House the blade drive of a hedge-cutting head. Datum: the crank's axis, at the blades' shear plane; y toward the motor, z up.

- Crank gear: 75 mm across, with rods and blades within 8 mm above and below z = 0; upper bearing 19 × 5 mm.
- Pinion: parallel axis at y = 45; bearing 24 × 6 mm, top at z = 29.
- Motor elbow: pivots about a cross axis at y = 45, z = 53, on a 44 mm spigot and an 8 mm screw. A bevel wheel turns inside, in 38 mm.
- Two side plates, 30 mm apart, start at z = 14.5; an M8 bolt ties them to you at y = −6, z = 34.
- Two blades, 22 mm wide and 1.5 mm thick, leave toward −y between felts at y = −102.5. They run on an arc of 353 mm radius about y = −100, z = −352.2, guided by two 4 mm cross pins at y = −96.3, z = 4.4 and −2.8.
- A flat cover closes the underside at z = −8, on a gasket squeezed to 0.4 mm, and carries the lower bearings of crank and pinion.

Rod forces peak at 375 N each, opposed. Grease stays in, rain out. 150 a year.

The part is a shallow pan with a tall rib. Milled from solid it would start as a block of 183 × 86 × 86 mm, about 3.6 kg, mostly turned to chips. A steel die isn't justified at 150 a year, so I sand-cast it in A356, joint face up, with 2° of draft on the pan.

The pan's wall is 4 mm round a 78 mm gear room at the joint, and its roof is 4 mm thick, or 2.4 mm over the felts. A 25 mm channel leads the blades out, across a slot for the felts. The rib is cast thicker and milled to 30 mm, so it fits between the side plates; the milling stops at z = 12.5, below their edges. Its tower, 25 mm in radius, leaves 3 mm round the spigot's bore.

The bearing seats open toward the joint face and are bored from there, which keeps the 45 mm gear centres true. Seven tapped holes and two dowel holes locate the cover. Six of the holes stand in pairs, the last pair at y = 25.5. With these alone, nothing would press the cover onto its gasket over the 47.5 mm of tail beyond, round the pinion, and grease could creep out there. So the seventh, M4 and 12 mm deep like the rest, stands at x = 0, y = 66, with 6 mm of metal toward the pinion's room and 5 mm toward the outside. I ask the designer of cover and gasket for a 4.5 mm clearance hole in each at the same place, and a seventh screw. The pivot's bores are milled from the side, and the pin holes are reamed in a jig.

The part in build123d (millimetres):

```python
"""Gear case."""

import math
from build123d import *

LEAD_IN = 0.5
BEARINGS = {"688": (8, 16, 5), "6800": (10, 19, 5), "6000": (10, 26, 8), "6901": (12, 24, 6), "6201": (12, 32, 10), "6004": (20, 42, 12)}  # ISO 15: bore, outside, width
TIGHT = 0.01
CHEEK_T = 3
CHEEK_GAP = 30
ARC_R = 353
BLADE_T = 1.5
BLADE_GAP = 0.03
CASE_ARC = (-100, -352.2)
MODULE = 1
PINION_TEETH = 17
GEAR_TEETH = 73
PINION_Y = MODULE * (PINION_TEETH + GEAR_TEETH) / 2
ROOM = 8
GASKET_FITTED = 0.4
ROOF = 12
PLINTH = 0.5
CASE_DRAFT = 2
CASE_FACE = GASKET_FITTED - ROOM
CASE_R, CASE_ROOM_R, NOSE_Y, NOSE_W, TAIL_Y, TAIL_W, CHANNEL_W, CASE_LUG_R = 43, 39, -110, 46, 73, 38, 25, 6.5
CASE_SCREWS = [(s * x, y) for x, y in ((36.5, 25.5), (24, -50), (19, -88)) for s in (-1, 1)]
TAIL_SCREW = (0, 66)  # presses the cover's tail onto its gasket; it stands in solid metal and needs no lug
CASE_DOWELS, DOWEL_D = [(-18, -68), (12, 61)], 4
FELT_Y, FELT_T, FELT_W, FELT_Z = -102.5, 6, 32, 0.8
ROOT_PIN_Y = -96.3
ROOT_PIN_D = 4
ROOT_PIN_PLAY = 0.06
RING_RELIEF = 0.7
PIVOT_RISE, TOWER_R, EAR, EAR_R, SPINE_FOOT = 53, 25, (-6, 34), 11, -42
BEVEL_SEAT = 24
BEVEL_WAY = 21
CAVITY_D = 38
CAVITY_FLOOR = 11
SPIGOT_D = 44
SPIGOT_L = 6
PIVOT_D = 8


def sin(angle):
    return math.sin(math.radians(angle))


def cos(angle):
    return math.cos(math.radians(angle))


ROOT_PIN_Z = [CASE_ARC[1] + math.sqrt((ARC_R + way * (BLADE_GAP + BLADE_T + ROOT_PIN_PLAY + ROOT_PIN_D / 2)) ** 2 - (ROOT_PIN_Y - CASE_ARC[0]) ** 2) for way in (1, -1)]
UP = (Align.CENTER, Align.CENTER, Align.MIN)
CUT, COMMON = Mode.SUBTRACT, Mode.INTERSECT
TO_X = Rot(0, 90, 0)


def outline(points, plane=Plane.XY):
    with BuildSketch(plane) as sketch:
        with BuildLine():
            Polyline(*points, close=True)
        make_face()
    return sketch.sketch


def lead_in(d, size=LEAD_IN):
    """What a chamfer takes from the mouth of a bore that runs along z from the origin."""
    with BuildPart() as cone:
        Cone(d / 2 + size, d / 2 - 0.1, size + 0.1, align=UP)
    return cone.part


def case_plan(z):
    """Outline of gear case, gasket and cover."""
    with BuildSketch(Plane.XY.offset(z)) as plan:
        Circle(CASE_R)
        Rectangle(NOSE_W, -NOSE_Y, align=(Align.CENTER, Align.MAX))
        Rectangle(TAIL_W, TAIL_Y, align=(Align.CENTER, Align.MIN))
        with Locations(*CASE_SCREWS):
            Circle(CASE_LUG_R)
        ends = lambda v: v.Y < NOSE_Y + 1 or v.Y > TAIL_Y - 1
        fillet(plan.vertices().filter_by(ends), 5)
        fillet(plan.vertices().filter_by(lambda v: NOSE_Y + 6 < v.Y < TAIL_Y - 6 and min(abs(v.Y - y) for y in (0, *(p[1] for p in CASE_SCREWS))) > 0.01), 3.5)
    return plan.sketch


def case_room(z):
    """Room for crank gear, pinion, rods and blades."""
    with BuildSketch(Plane.XY.offset(z)) as room:
        Circle(CASE_ROOM_R)
        Rectangle(CHANNEL_W, 1 - NOSE_Y, align=(Align.CENTER, Align.MAX))
        with Locations((0, PINION_Y)):
            Circle(BEARINGS["6901"][1] / 2 + 2 * LEAD_IN)
    return room.sketch


def case_spine():
    """Side view of the rib that carries the ear and the pivot."""
    def tangent(centre, r, start, turn):
        way = math.degrees(math.atan2(centre[1] - start[1], centre[0] - start[0]) + turn * math.asin(r / math.dist(centre, start)))
        return way + 90 * turn

    on = lambda centre, r, a: (centre[0] + r * cos(a), centre[1] + r * sin(a))
    tower, front, rear = (PINION_Y, PIVOT_RISE), (SPINE_FOOT, ROOF - 1), (TAIL_Y - 1.5, ROOF - 1)
    rise, ridge, fall = tangent(EAR, EAR_R, front, 1), tangent(tower, TOWER_R - EAR_R, EAR, 1), tangent(tower, TOWER_R, rear, -1)
    with BuildSketch(Plane.YZ) as side:
        with BuildLine():
            ear, crown = CenterArc(EAR, EAR_R, rise, ridge - rise), CenterArc(tower, TOWER_R, ridge, fall - ridge)
            Line(on(EAR, EAR_R, ridge), crown @ 0)
            Polyline(crown @ 1, rear, front, ear @ 0)
        make_face()
    return side.sketch


def case_body():
    """The gear case as cast, from its joint face."""
    face, crown = CASE_FACE, PIVOT_RISE + TOWER_R + 1
    half = [(CHEEK_GAP / 2 + 2.6, ROOF - 2), (CHEEK_GAP / 2 + 1.3, crown)]
    with BuildPart() as rib:
        extrude(case_spine(), CHEEK_GAP, both=True)
        extrude(outline(half + [(-x, z) for x, z in half[::-1]], Plane.XZ), 2 * TAIL_Y, both=True, mode=COMMON)
        with BuildSketch(Plane.XY.offset(ROOF - 2)):
            RectangleRounded(TAIL_W - 1.8, 2 * TAIL_Y - 1.8, 4.5)
        extrude(amount=crown, taper=1, mode=COMMON)
    with BuildPart() as body:
        extrude(case_plan(face), ROOF - face, taper=CASE_DRAFT)
        fillet(body.edges().group_by(Axis.Z)[-1], 2)
        add(rib.part)
        with BuildSketch(Plane.XZ) as foot:
            with Locations((0, ROOF + 1)):
                Rectangle(2 * half[0][0] + 5.8, 4)
            with Locations((0, ROOF + 3)), GridLocations(2 * half[0][0] + 5.8, 0, 2, 1):
                Circle(3, mode=CUT)
        extrude(foot.sketch, 34, both=True)  # fillet at the rib's foot
    return body.part


face = CASE_FACE
with BuildPart() as case:
    add(case_body())
    with Locations((0, 0, ROOF + PLINTH)), GridLocations(2 * CHEEK_GAP, 0, 2, 1):
        Box(CHEEK_GAP, 3 * TAIL_Y, 2 * PIVOT_RISE, align=UP, mode=CUT)
    extrude(case_room(face), ROOM - face, mode=CUT)
    with BuildSketch(Plane.XY.offset(face)), Locations((0, FELT_Y)):
        SlotCenterToCenter(FELT_W, FELT_T)
    extrude(amount=ROOM + 2 * FELT_Z - face, mode=CUT)
    bores = [((0, 0), BEARINGS["6800"][1] - TIGHT, ROOM + BEARINGS["6800"][2]), ((0, 0), 15, ROOM + BEARINGS["6800"][2] + RING_RELIEF)]
    bores += [((0, PINION_Y), BEARINGS["6901"][1] - TIGHT, PIVOT_RISE - BEVEL_SEAT), ((0, PINION_Y), BEVEL_WAY, PIVOT_RISE - 8)]
    bores += [(p, 4, face + 12) for p in (*CASE_SCREWS, TAIL_SCREW)] + [(p, DOWEL_D - 0.02, face + 7) for p in CASE_DOWELS]
    for at, d, top in bores:
        with Locations((*at, face)):
            Cylinder(d / 2, top - face, align=UP, mode=CUT)
    with Locations(Pos(-CHEEK_GAP / 2, PINION_Y, PIVOT_RISE) * TO_X):
        Cylinder(SPIGOT_D / 2, SPIGOT_L - CHEEK_T + 0.3, align=UP, mode=CUT)
        Cylinder(CAVITY_D / 2, CHEEK_GAP / 2 + CAVITY_FLOOR, align=UP, mode=CUT)
        Cylinder(PIVOT_D / 2 + 0.01, CHEEK_GAP, align=UP, mode=CUT)
    with Locations(Pos(0, *EAR) * TO_X):
        Cylinder(4.1, CHEEK_GAP, mode=CUT)
    with Locations(*[Pos(0, ROOT_PIN_Y, z) * TO_X for z in ROOT_PIN_Z]):
        Cylinder(ROOT_PIN_D / 2 - 0.01, 2 * NOSE_W, mode=CUT)
    mouths = [(Pos(0, 0, ROOM), BEARINGS["6800"][1]), (Pos(0, PINION_Y, ROOM), BEARINGS["6901"][1]), *[(Pos(*p, face), DOWEL_D) for p in CASE_DOWELS]]
    mouths += [(Pos(x, PINION_Y, PIVOT_RISE) * TO_X, d) for x, d in ((-CHEEK_GAP / 2, SPIGOT_D), (CAVITY_FLOOR, PIVOT_D))]
    for place, d in mouths:
        add(place * lead_in(d), mode=CUT)

result = case.part
```
